Lower half of an air spring's piston. A rod carries the load to its bottom, so the piston can tip.

- Datum: the seal face, on the axis; depths run down
- On the face: a piston head, 30.2 mm bore, eight M4 screws on a 48 mm circle. It leaves 1.25 mm for a diaphragm whose bead, on a 60 mm circle, needs 2.5 mm
- Rod seat: 21.85 mm across, underside 147 mm deep; a 15.875 mm rod rises from it
- Stop key: M33 x 1.5, 12.7 mm thick, top 44.2 mm deep, from below
- Room: 107 mm bore; 43 mm hole at 33 to 41 mm; oil cup 66 mm wide, 44 mm from 63 mm down, floor at 159 mm
- Moves ±3.2 mm, tips 0.9° about a point 9 mm above the face
- 4.9 kN on the seat, 5.5 kN on the key; airtight at 690 kPa
- 160 a year

The rod must stand deep below the diaphragm, inside a tube with pressure outside and room air inside. I turn flange, tube and floor from one aluminium bar, so there is no joint to leak, and anodise it.

The tube is 30 mm outside and 22 mm inside. It hangs the load in tension: 4900 N on 327 mm² is 15 MPa. The bore leaves 3.1 mm round the rod, of which full tilt takes 2.2 mm at the top. The 5 mm floor ends 7 mm above the oil cup's, or 3.8 mm at full drop.

The key's M33 thread is larger than the tube, so the key passes up over it and stops against the shoulder of a 36 mm neck.

The flange is 13 mm thick at the M4 holes, which are drilled 10.6 mm deep and stay blind; through holes would leak. Toward the rim it thins to 4 mm. A groove 1.25 mm deep gives the bead the rest of its 2.5 mm.

The model, in CadQuery:

```python
"""Piston well. Its flange, on z = 0, backs the diaphragm; the tube dips into the oil."""

import cadquery as cq

FLANGE_Z = 223
LAND_Z = FLANGE_Z - 2
PISTON_D = 95
LIFT = 3.2
DIVIDER_Z = 180
WELL_D, WELL_NECK, WELL_BORE, WELL_L, WELL_FLOOR, WELL_PILOT = 30, 36, 22, 152, 5, 6
WELL_FLANGE_D, WELL_FLANGE_T, WELL_RIM, WELL_BOSS = PISTON_D - 2, 13, 4, 62
KEY_T = 12.7
KEY_THREAD = 33
KEY_PITCH = 1.5
KEY_Z = DIVIDER_Z - LIFT
HEAD_CIRCLE = 48
BEAD_W = 2.5
BEAD_CIRCLES = (60, 116)
GROOVE_W, GROOVE_DEPTH, EDGE_PLAY = 4.2, 1.25, 0.25  # a bead's 3.25 is squeezed to 2.5, by 23%, and the rubber fills 81% of its room
DIAPHRAGM_HOLE = BEAD_CIRCLES[0] - BEAD_W
HUB_D = DIAPHRAGM_HOLE - 2 * EDGE_PLAY
WELL_GROOVE = HUB_D + GROOVE_W
HEAD_SCREWS = (HEAD_CIRCLE, 8, 0)
PITCH = {3: 0.5, 4: 0.7, 5: 0.8, 6: 1, 8: 1.25, 10: 1.5, 12: 1.75, 16: 2}
RELIEF = {5: (3.8, 1.6), KEY_THREAD: (WELL_D, 3)}  # diameter and width behind a male thread


def tap(body, places, d, depth):
    """A blind thread, its core drilled three pitches deeper."""
    circle_d, count, start = places
    for hole_d, hole_depth in ((d, depth), (round(d - PITCH[d], 1), depth + 3 * PITCH[d])):
        body = (
            body.copyWorkplane(cq.Workplane("XY"))
            .polarArray(circle_d / 2, start, 360, count)
            .hole(hole_d, hole_depth)
        )
    return body


def rims(body, *places):
    """The round edges about the z axis at places (diameter, height)."""
    return body.edges("%CIRCLE").filter(
        lambda e: any(
            abs(2 * e.radius() - d) < 0.001 and (e.Center() - cq.Vector(0, 0, z)).Length < 0.001
            for d, z in places
        )
    )


def bead_groove(d, z):
    """The room for a bead of the diaphragm, in a face at that height."""
    return (
        cq.Workplane("XY", origin=(0, 0, z))
        .circle((d + GROOVE_W) / 2)
        .circle((d - GROOVE_W) / 2)
        .extrude(-GROOVE_DEPTH)
    )


rim, shoulder, r = WELL_FLANGE_D / 2, KEY_Z - LAND_Z, WELL_D / 2
thread_start = shoulder - KEY_T - KEY_PITCH
thread_end = shoulder - RELIEF[KEY_THREAD][1]

well = (
    cq.Workplane("XZ")
    .polyline([
        (0, WELL_FLOOR - WELL_L),
        (WELL_BORE / 2, WELL_FLOOR - WELL_L),
        (WELL_BORE / 2, WELL_PILOT),
        (r, WELL_PILOT),
        (r, 0),
        (rim, 0),
        (rim, -WELL_RIM),
        (WELL_BOSS / 2, -WELL_FLANGE_T),
        (WELL_NECK / 2, -WELL_FLANGE_T),
        (WELL_NECK / 2, shoulder),
        (r, shoulder),
        (r, thread_end),
        (KEY_THREAD / 2, thread_end),
        (KEY_THREAD / 2, thread_start),
        (r, thread_start),
        (r, -WELL_L),
        (0, -WELL_L),
    ])
    .close()
    .revolve(360, (0, 0, 0), (0, 1, 0))
)
well = rims(well, (WELL_FLANGE_D, 0)).fillet(1.5)
well = rims(well, (WELL_NECK, -WELL_FLANGE_T)).fillet(3)
well = rims(well, (WELL_D, -WELL_L)).fillet(2)
well = rims(well, (KEY_THREAD, thread_start), (WELL_D, WELL_PILOT), (WELL_BORE, WELL_PILOT)).chamfer(1)
well = well.cut(bead_groove(WELL_GROOVE, 0))
well = tap(well, HEAD_SCREWS, 4, 8.5)

result = well
```
